- Left half of a pedal trainer's cover; 2,000 a year; wiped daily; holds mains parts.
- Datum: crankshaft axis on the middle plane; x rearward, y up, z left.
- Right half: meets it at z = 0. Nine 3.5 mm screws with 6.4 x 2.5 spigots at (-97,-97), (-123,-4), (-66,58), (16,67), (169,-126), (177,-54), (-110,-166), (0,-166), (113,-166); a tongue 2 high along the upper seam.
- Crank: its hub turns at z = 57, its arm at z = 60 or beyond. A 56 mm cover, 4 high, snaps round the shaft into a 44 hole in a 2.8 wall, seat at z = 49.2.
- Drive and wiring reach z = 44.
- Control panel: skirt 170 x 54, centred at (109,36.5), sloping 35 degrees down rearward; rests on both halves, with 250 N on it. Its brim stands 4 out from the skirt and laps 2.7 over the opening's edge, and a foam seal round the skirt is squeezed to 1.3. Each side of the skirt has two 4.2 holes for pegs, 50 either way from the middle and 15 under the face.
- Feet: 25 wide bars at x = -152 and 214, y = -174 to -159; a keel 40 wide lies on them, up to y = -144. Pods of 43 radius about x = -165 and 227, y = -176, cover both ends and take the cover's noses.
- Cord: 9.3 mm square neck at (-107,-112), squeezed in a 9 mm opening.
- Air enters below and behind.

The cover needs a closed, smooth form with many fixings inside, and it surrounds mains parts. It is therefore injection moulded in flame-retardant ABS, with a wall of 2.8. Parting on the middle plane lets the form, bosses, ribs and hub hole draw along z, with 1.5 degrees on the outer body.

The flat side lies at z = 50. That clears the wiring inside and leaves 7 mm to the crank's hub, of which the small cover leaves 3.8, and 10 mm to its arm. The hub seat is let in by 0.8, so the small cover sits in a recess.

Nine bosses of 10.6 take the screws. Their heads sit 5.5 from the seam, at the bottom of deep 7.2 mm holes, so short screws reach the other half. Sockets for the spigots line the halves up, and a rebate takes the tongue, which keeps drips out of the seam. The sockets are 2.8 deep, 0.3 more than the spigots' height; at just 2.5, a spigot moulded 0.1 too long would hold the seam open by 0.1. That leaves 2.7 under each screw head.

Ribs under the panel's skirt carry the blow into the side wall. A collar round the panel's opening leads spills away. Slots 3.5 wide in the floor and the rear let air in. Behind the front pod the side stays closed: no part needs an opening there, and even a window of 5 x 7 would let water in when the cover is wiped.

The model, in build123d:

```python
"""Left shell. u, w and z run as the brief's x, y and z, but the origin is not the crankshaft: that lies at u = -249, w = 220."""

import functools
import math
from bisect import bisect
from itertools import accumulate
from build123d import *

CUT = Mode.SUBTRACT
SIDES = (1, -1)


def sin(degrees):
    return math.sin(math.radians(degrees))


def cos(degrees):
    return math.cos(math.radians(degrees))


def tan(degrees):
    return math.tan(math.radians(degrees))


DECK_TOP = 16
HAT_H = 30
UNIT_U, BAR_SPAN = -218, 366
BAR_US = (UNIT_U - BAR_SPAN / 2, UNIT_U + BAR_SPAN / 2)
FLOOR_W = DECK_TOP + HAT_H
BAR_W = 25
BAR_H = 15
KEEL_W = 40
KEEL_H = 15
KEEL_LOW = FLOOR_W + BAR_H
POST_D = 20
KEEL_SCREWS, POST_SCREWS = (-315, -175), (150, 186)  # hold the right shell half: u along the keel, w up the post
TAP_PILOT = 2.8
TAP_CLEAR = 3.8
HALF, WALL = 50, 2.8
RIM = [
    (-402, 52, -323, 66, 3), (-385, 47.5, -321, 63, 3.5), (-350, 47, -312, 61, 3.5), (-300, 47, -285, 61, 3.5),
    (-245, 47, -243, 61, 3.5), (-190, 47, -190, 61, 3.5), (-135, 47, -140, 61, 3.5), (-90, 47, -112, 61, 3.5),
    (-55, 47.5, -102, 63, 3.5), (-37, 52, -98, 66, 3), (-33, 68, -96, 72, 2.6), (-42, 85, -95, 82, 2.4),
    (-51, 104, -94, 102, 2.3), (-52, 132, -94, 130, 2.3), (-53, 165, -95, 158, 2.3), (-64, 196, -102, 176, 2.3),
    (-88, 218, -115, 186, 2.3), (-120, 241, -143, 208, 2.3), (-155, 266, -178, 233, 2.3), (-190, 290, -210, 255, 2.3),
    (-230, 308, -243, 269, 2.3), (-270, 316, -274, 275, 2.3), (-305, 316, -298, 275, 2.3), (-335, 308, -311, 271, 2.3),
    (-353, 290, -317, 262, 2.3), (-357, 267, -316, 249, 2.3), (-355, 249, -311, 233, 2.3), (-361, 240, -318, 220, 2.3),
    (-377, 227, -333, 207, 2.3), (-387, 204, -343, 194, 2.3), (-385, 178, -343, 176, 2.3), (-372, 151, -335, 152, 2.3),
    (-358, 127, -316, 124, 2.3), (-354, 111, -290, 104, 2.3), (-360, 101, -272, 88, 2.3), (-374, 95, -300, 76, 2.1),
    (-392, 87, -317, 72, 2.1), (-405, 70, -323, 69, 2.4),
]
SHELL_DRAFT = 1.5
HUB_U, HUB_W, HUB_HOLE = -249, 220, 44
SKIRT_SCREWS = [(-359, 54), (-249, 54), (-136, 54)]  # low enough to pass under the keel
SHELL_SCREWS = [(-346, 123, 190), (-372, 216, 140), (-315, 278, 130), (-233, 287, 70), (-80, 94, 0)]  # u, w, way of its tie rib
SHELL_SCREWS += [(-72, 166, 0)]
RECESS_D, RECESS_FLOOR, SPIGOT_H, SPIGOT_D, BOSS_D, PILOT_FLOOR = 7.2, 5.5, 2.5, 6.4, 10.6, 8
SPIGOT_PLAY = 0.3  # past the spigot's end, so that the seam closes first
FLOOR_VENTS, REAR_VENTS, VENT_W, VENT_L = range(-220, -155, 10), range(118, 150, 10), 3.5, 22
LIP_H, LIP_IN, LIP_T, LIP_PLAY, LIP_FROM = 2, 1.5, 1.2, 0.15, (118, 154)  # the seam's tongue, above these w in front and behind
FAN_AT, FAN_SEAT, FAN_SLOTS, FAN_SLOT_PITCH, FAN_LEAD_CLIP = (-308, 175), 38, 7, 6, (-205, 175)  # in the right half
MAINS_AT, MAINS_WAY, MAINS_Y = (-372, 152), 208, 19  # switch and fuse lie in the right half's nose, away from crank and pedal
MAINS_L, MAINS_W, MAINS_R, MAINS_DEEP, MAINS_WALL, SWITCH_X, FUSE_X = 46, 24, 2.5, 10, 2.2, 10, -12.5  # their well
FUSE_D, FUSE_FLATS, HOLE_PLAY = 12, 11, 0.2
CORD_AT, CORD_WAY, CORD_D, CORD_NECK = (-356, 108), 155, 6.5, 9
GRIP_BACK = 15
GRIP_PITCH = 18
POD_SPAN = 392
POD_L = 290
POD_R = 43
POD_TIP = 18
POD_DROP = 2
POD_US = (UNIT_U - POD_SPAN / 2, UNIT_U + POD_SPAN / 2)
SADDLE_HALF = 48
SADDLE_NOSE = 7
COVER_D = 56
COVER_SEAT_D, COVER_SEAT = COVER_D + 1.2, HALF - 0.8  # the cover is let into the side, with a seam round it
PANEL_AT, PANEL_SLOPE = (-140, 256.5), 35
PANEL_L, PANEL_W, PANEL_R, PANEL_H, PANEL_T = 170, 54, 14, 20, 2
BRIM, COLLAR_TOP, COLLAR_H, COLLAR_FLARE, COLLAR_BLEND = 4, -2.2, 16, 15, 2  # the panel's brim laps over a collar of the shell
SEAL_ROOM = 1.3
PANEL_PEGS = (-50, 50)
PEG_DEPTH = 15
PEG_D = 4
KNOB_X = -64
STOP_X = 28
STOP_BAY = 16
LEDGE_H = 14
PANEL_RIBS = (STOP_X - STOP_BAY, STOP_X + STOP_BAY)


def outline(points, plane=Plane.XY):
    """A flat face through corners (x, y) or (x, y, radius)."""
    face = Face(Wire.make_polygon([p[:2] for p in points]))
    for p in points:
        if len(p) > 2 and p[2]:
            face = face.fillet_2d(p[2], [min(face.vertices(), key=lambda v: math.dist((v.X, v.Y), p[:2]))])
    return plane.location * face


def lathe(*points):
    """Half a section (radius, z), to be revolved about Z."""
    return outline(points, Plane.XZ)


def rounded_box(length, width, radius=0, z=0):
    return outline([(a * length / 2, b * width / 2, radius) for a, b in ((1, 1), (-1, 1), (-1, -1), (1, -1))], Plane.XY.offset(z))


def peg(x, y, z0, z1, d0, d1=None):
    """A round boss or pin along Z, d0 across at z0 and d1 at z1."""
    return Pos(x, y, 0) * Solid.revolve(lathe((0, z0), (d0 / 2, z0), ((d1 or d0) / 2, z1), (0, z1)), 360, Axis.Z)


def block(x0, x1, y0, y1, z0, z1, draft=0):
    """A box whose sides lean in from z0 to z1 by the draft."""
    lean = abs(z1 - z0) * tan(draft)
    ends = [outline([(x0 + e, y0 + e), (x1 - e, y0 + e), (x1 - e, y1 - e), (x0 + e, y1 - e)], Plane.XY.offset(z)) for e, z in ((0, z0), (lean, z1))]
    if not draft:
        return Solid.extrude(ends[0], (0, 0, z1 - z0))
    return Solid.make_loft([f.outer_wire() for f in ends], ruled=True)


def evenly(points, count):
    """count + 1 points at even steps along a run of close points."""
    run = [0, *accumulate((b - a).length for a, b in zip(points, points[1:]))]
    spots = [(bisect(run, s := run[-1] * k / count) - 1, s) for k in range(1, count)]
    return [points[0], *(points[i] + (points[i + 1] - points[i]) * ((s - run[i]) / (run[i + 1] - run[i])) for i, s in spots), points[-1]]


def blended(body, other, radius, chosen):
    """Two solids as one, with a fillet on the chosen edges of their meeting."""
    both = body.fuse(other).solid()
    return both.fillet(radius, [edge for edge in new_edges(body, other, combined=both) if chosen(edge)])


ROCKER_SWITCH_CUT_L = 19.2  # cut-out length
ROCKER_SWITCH_CUT_W = 13  # cut-out width
FAN_P = 40  # pitch of the four screw holes
FAN_BORE = 47  # air duct's inner diameter


def grid(centre, pitch):
    return [(centre[0] + a * pitch[0] / 2, centre[1] + b * pitch[1] / 2) for a in SIDES for b in SIDES]


PANEL_IN_SHELL = Plane((*PANEL_AT, 0), (cos(PANEL_SLOPE), -sin(PANEL_SLOPE), 0), (sin(PANEL_SLOPE), cos(PANEL_SLOPE), 0)).location
ALONG_WELL = Pos(*MAINS_AT, 0) * Rot(0, 0, MAINS_WAY) * Pos(-MAINS_DEEP, 0, 0)


def meridian(u, w, flat_u, flat_w, fullness):
    """Points over the shoulder, from the seam to the flat side."""
    lean = tan(SHELL_DRAFT) / math.dist((u, w), (flat_u, flat_w))
    points = []
    for k in range(201):
        z = HALF * sin(k * 0.45) ** (2 / fullness)
        f = lean * z + (1 - lean * HALF) * (1 - (cos(k * 0.45) if k < 200 else 0) ** (2 / fullness))
        points.append(Vector(u + (flat_u - u) * f, w + (flat_w - w) * f, z))
    return evenly(points, 12)


def pillow_rings(wall):
    """Closed curves round the lobed body, from the seam to the flat side, wall inside its outer face."""
    net = [meridian(*row) for row in RIM]
    steps = [0, *accumulate(math.dist(a[:2], b[:2]) ** 0.5 for a, b in zip(RIM, RIM[1:] + RIM[:1]))]
    rings = []
    for k in range(len(net[0])):
        ring = []
        for i, line in enumerate(net):
            along = (net[(i + 1) % len(net)][k] - line[k]).normalized() + (line[k] - net[i - 1][k]).normalized()
            out = along.cross(line[k + 1] - line[max(k - 1, 0)]).normalized() if k + 1 < len(line) else Vector(0, 0, 1)
            point = line[k] - out * wall
            ring.append(Vector(point.X, point.Y, point.Z if k else -0.2 * wall))
        rings.append(Wire([Edge.make_spline(ring, periodic=True, parameters=steps)]))
    return rings


def pillow(wall):
    """The lobed body on one side of the seam; with a wall, the room inside it."""
    return Solid.make_loft(pillow_rings(wall))


def seam_band(outer, inner, z0, z1, more=0):
    """A band along the upper seam, between two depths under the outer face."""
    edges = [Pos(0, 0, z0 + 0.2 * wall) * pillow_rings(wall)[0] for wall in (outer, inner)]
    front, rear = (w - more for w in LIP_FROM)
    above = outline([(POD_US[0], front), (HUB_U, front), (HUB_U, rear), (POD_US[1], rear), (POD_US[1], 2 * HUB_W), (POD_US[0], 2 * HUB_W)], Plane.XY.offset(z0 - 1))
    return (Solid.extrude(Face(edges[0], edges[1:]), (0, 0, z1 - z0)) & Solid.extrude(above, (0, 0, z1 - z0 + 2))).solid()


def flatted(x, y, z0, z1, d, flats):
    """A round body or hole with two flats, which keep it from turning."""
    return (peg(x, y, z0, z1, d) & block(x - flats / 2, x + flats / 2, y - d, y + d, z0, z1)).solid()


def spindle_body(wall):
    """The pod's outer form, turned about Y; with a wall, the room inside it."""
    reach = POD_L / 2 - POD_TIP
    arc = (reach**2 + POD_R**2 - POD_TIP**2) / (2 * (POD_R - POD_TIP))
    slope, tip = math.degrees(math.asin(reach / (arc - POD_TIP))), POD_TIP - wall
    nose = lambda a, s: (0, s * (reach + tip * sin(a)), tip * cos(a))
    arcs = [Edge.make_three_point_arc(nose(slope, s), nose((slope + 90) / 2, s), nose(90, s)) for s in SIDES]
    back = Edge.make_three_point_arc(nose(slope, 1), (0, 0, POD_R - wall), nose(slope, -1))
    half = Face(Wire([arcs[0], back, arcs[1], Edge.make_line(nose(90, -1), nose(90, 1))]))
    return Pos(0, 0, -POD_DROP) * Solid.revolve(half.rotate(Axis.Y, -120), 240, Axis.Y)


def saddles(wall):
    """The shell's two noses, which lie flush in the pods."""
    nose = Rot(-90, 0, 0) * spindle_body(wall) & block(wall - SADDLE_NOSE, 2 * POD_R, wall, 2 * POD_R, -0.3 * wall, SADDLE_HALF - wall, 0.7)
    nose = Pos(POD_US[0], FLOOR_W, 0) * nose.solid()
    return [nose, nose.mirror(Plane.YZ.offset(UNIT_U))]


def round_panel(more, z):
    """An outline so far outside the panel's skirt; its ends have draft from the seam."""
    end, side, lean = PANEL_L / 2 + more, PANEL_W / 2 + more, PANEL_W / 4 * tan(0.5)
    half = [(end - lean, -side, PANEL_R + more), (end + lean, 0), (end - lean, side, PANEL_R + more)]
    return outline(half + [(-p[0], -p[1], *p[2:]) for p in half], Plane.XY.offset(z))


def panel_collar():
    """It stands on the rear slope, and leads spills round the panel's window."""
    ends = round_panel(BRIM, COLLAR_TOP), round_panel(BRIM + COLLAR_H * tan(COLLAR_FLARE), COLLAR_TOP - COLLAR_H)
    collar = Solid.make_loft([end.outer_wire() for end in ends], ruled=True)
    return PANEL_IN_SHELL * (collar & Rot(90, 0, 0) * block(-PANEL_L, PANEL_L, -2 * COLLAR_H, COLLAR_TOP - 0.01, 0, HALF, 0.5)).solid()


@functools.cache
def shell_bodies():
    """The outer form of one half, and the room inside it."""
    at_foot = lambda edge: edge.center().Z > 1 and (PANEL_IN_SHELL.inverse() * edge).center().Z < COLLAR_TOP - 1
    outer = blended(pillow(0), panel_collar(), COLLAR_BLEND, at_foot)
    return outer.fuse(*saddles(0)).solid(), pillow(WALL).fuse(*saddles(WALL)).solid()


def well_floor(z):
    """The middle of the mains well's floor, and the places of switch and fuse on it: x runs up the nose, z points out."""
    floor = ALONG_WELL * Plane((0, 0, z), (0, -1, 0), (1, 0, 0)).location
    return floor, floor * Pos(SWITCH_X, 0, 0), floor * Pos(FUSE_X, 0, 0) * Rot(0, 0, 90)


def mains_well(reach=2 * MAINS_DEEP):
    """The well, with the cut-outs for switch and fuse in its floor; a slide forms it."""
    floor, switch, fuse = well_floor(MAINS_Y)
    flare, cut = reach * tan(2), ((ROCKER_SWITCH_CUT_L + HOLE_PLAY) / 2, ROCKER_SWITCH_CUT_W / 2)
    ends = rounded_box(MAINS_L, MAINS_W, MAINS_R), rounded_box(MAINS_L + 2 * flare, MAINS_W + 2 * flare, MAINS_R + flare, reach)
    well = floor * Solid.make_loft([end.outer_wire() for end in ends], ruled=True)
    return well.fuse(switch * block(-cut[0], cut[0], -cut[1], cut[1], -PANEL_T - 0.5, 1), fuse * flatted(0, 0, -PANEL_T - 0.5, 1, FUSE_D + HOLE_PLAY, FUSE_FLATS + HOLE_PLAY))


FRAME_SCREWS = [(u, KEEL_LOW + KEEL_H / 2, KEEL_W / 2) for u in KEEL_SCREWS] + [(HUB_U, w, KEEL_W / 2 + POST_D) for w in POST_SCREWS]  # u, w, the frame's face
FAN_SCREWS = grid(FAN_AT, (FAN_P, FAN_P))
ALONG_CORD = Pos(*CORD_AT, 0) * Rot(0, 0, CORD_WAY)
GRIP_IN_SHELL = ALONG_CORD * Pos(-GRIP_BACK, 0, 0)


def right_fittings(rise):
    """The fan's duct and grille, the mains well's walls, and the cord's saddle: what stands inside, blind holes, and what is sunk in"""
    duct, well, saddle = FAN_BORE / 2, MAINS_L / 2 + MAINS_WALL, CORD_D / 2
    inside = [Pos(*FAN_AT, 0) * Solid.revolve(lathe((duct, FAN_SEAT), (duct + 1.4, FAN_SEAT), (duct + 1.6, HALF), (duct - 0.2, HALF)), 360, Axis.Z)]
    inside += [peg(*at, FAN_SEAT, HALF, 7.4, 7.7) for at in FAN_SCREWS]
    inside += [peg(FAN_LEAD_CLIP[0], FAN_LEAD_CLIP[1] + s * 2.9, FAN_SEAT, HALF, 2.8, 3.2) for s in SIDES]
    pockets = [peg(*at, FAN_SEAT - 1, HALF - 2, TAP_PILOT + 0.1, TAP_PILOT - 0.15) for at in FAN_SCREWS]
    sunk = []
    for k in range(FAN_SLOTS):
        off = (k - (FAN_SLOTS - 1) / 2) * FAN_SLOT_PITCH
        half = math.sqrt((duct - 0.8) ** 2 - (abs(off) + VENT_W / 2) ** 2)
        sunk.append(Pos(*FAN_AT, 0) * block(-half, half, off - VENT_W / 2, off + VENT_W / 2, HALF + 1, HALF - WALL - 1, 1))

    back = PANEL_T + (HALF - MAINS_Y) * tan(0.5)
    inside.append(ALONG_WELL * block(-back, 2 * MAINS_DEEP, -well, well, HALF, MAINS_Y - MAINS_W / 2 - MAINS_WALL, 0.5))

    inside.append(GRIP_IN_SHELL * block(-1.4, 1.4, -GRIP_PITCH / 2, GRIP_PITCH / 2, HALF, saddle, 0.5))
    for s in SIDES:
        inside.append(GRIP_IN_SHELL * peg(0, s * GRIP_PITCH / 2, saddle, HALF, BOSS_D, BOSS_D + rise))
        pockets.append(GRIP_IN_SHELL * peg(0, s * GRIP_PITCH / 2, saddle - 1, saddle + PILOT_FLOOR, TAP_PILOT + 0.1, TAP_PILOT - 0.15))
        sunk.append(GRIP_IN_SHELL * peg(0, s * GRIP_PITCH / 2, saddle + PILOT_FLOOR, HALF + 1, RECESS_D, RECESS_D + rise))
    return inside, pockets, sunk


@functools.cache
def shell_features(left):
    """What stands in the room, the pockets from the seam's side, what is notched into the rim, and what is sunk in from outside."""
    screws = [row[:2] for row in SHELL_SCREWS] + SKIRT_SCREWS
    rise = 2 * HALF * tan(0.5)
    inside = [Pos(u, w, 0) * Rot(0, 0, way) * block(0, 50, -1, 1, HALF, 4, 0.5) for u, w, way in SHELL_SCREWS]
    inside.append(peg(HUB_U, HUB_W, COVER_SEAT - WALL, HALF, COVER_SEAT_D + WALL, COVER_SEAT_D + 3 * WALL))
    sunk = [peg(HUB_U, HUB_W, COVER_SEAT - WALL - 1, HALF, HUB_HOLE).fuse(peg(HUB_U, HUB_W, COVER_SEAT, HALF + 1, COVER_SEAT_D, COVER_SEAT_D + 0.2))]
    inside += [peg(u, w, 0, HALF, BOSS_D, BOSS_D + rise) for u, w in screws]

    def recess(u, w, seat):
        floor = seat + RECESS_FLOOR - SPIGOT_H
        return Pos(u, w, 0) * Solid.revolve(lathe((0, seat), (TAP_CLEAR / 2, seat), (TAP_CLEAR / 2, floor), (RECESS_D / 2, floor), ((RECESS_D + rise) / 2, HALF + 1), (0, HALF + 1)), 360, Axis.Z)

    if left:
        pockets = [peg(u, w, -1, SPIGOT_H + SPIGOT_PLAY, SPIGOT_D + 0.3) for u, w in screws] + [seam_band(LIP_IN - LIP_PLAY, WALL + 1, -1, LIP_H + 2 * LIP_PLAY, 0.5)]
        sunk += [recess(u, w, SPIGOT_H) for u, w in screws]
    else:  # its bosses are cored from outside
        inside += [peg(u, w, seat, HALF, BOSS_D, BOSS_D + rise) for u, w, seat in FRAME_SCREWS]
        pockets = [peg(u, w, -SPIGOT_H - 1, PILOT_FLOOR, TAP_PILOT + 0.1, TAP_PILOT - 0.15) for u, w in screws]
        sunk += [peg(u, w, PILOT_FLOOR, HALF + 1, RECESS_D, RECESS_D + rise) for u, w in screws] + [recess(*at) for at in FRAME_SCREWS]
        for features, more in zip((inside, pockets, sunk), right_fittings(rise)):
            features += more
    pegs = [PANEL_IN_SHELL * Pos(x, 0, -PEG_DEPTH) * Rot(90, 0, 0) * peg(0, 0, PANEL_W / 2 - PANEL_T - 0.5, HALF, PEG_D - 0.1, PEG_D + 0.3) for x in PANEL_PEGS]
    inside += [Pos(*PANEL_AT, 0) * Rot(0, 0, -PANEL_SLOPE) * block(x - 1.2, x + 1.2, -PANEL_H - LEDGE_H, 0.19 - PANEL_H, HALF, PANEL_W / 2 - 4, 0.5) for x in (KNOB_X, *PANEL_RIBS)]  # the panel stands on these
    window = PANEL_IN_SHELL * Solid.extrude(round_panel(SEAL_ROOM, -PEG_DEPTH + PEG_D / 2 + 0.5), (0, 0, 2 * PANEL_H))
    notches = [window, ALONG_CORD * block(-8, 8, -CORD_NECK / 2, CORD_NECK / 2, -1, CORD_NECK / 2, 1)]
    notches += [block(u - BAR_W / 2 - 0.8, u + BAR_W / 2 + 0.8, FLOOR_W - 5, KEEL_LOW + 0.8, -1, HALF, 0.5) for u in BAR_US]
    notches += [block(u - VENT_W / 2, u + VENT_W / 2, FLOOR_W - 2, FLOOR_W + 8, -1, VENT_L, 1) for u in FLOOR_VENTS]
    notches += [block(-64, -45, w - VENT_W / 2, w + VENT_W / 2, -1, VENT_L, 1) for w in REAR_VENTS]
    return inside + pegs, pockets, notches, sunk


def spigots():
    """The right half's spigots and tongue stand past the seam; they locate the left half and keep drips out."""
    return [peg(u, w, -SPIGOT_H, 0, SPIGOT_D) for u, w, *_ in SHELL_SCREWS + SKIRT_SCREWS] + [seam_band(LIP_IN, LIP_IN + LIP_T, -LIP_H, 0)]


left = True

outer, room = shell_bodies()
inside, pockets, notches, sunk = shell_features(left)
with BuildPart() as half:
    add(outer)
    add(room.cut(*inside), mode=CUT)
    if not left:
        add(spigots())
        add(mains_well(), mode=CUT)
    add(notches + pockets + sunk, mode=CUT)

result = half.part
```
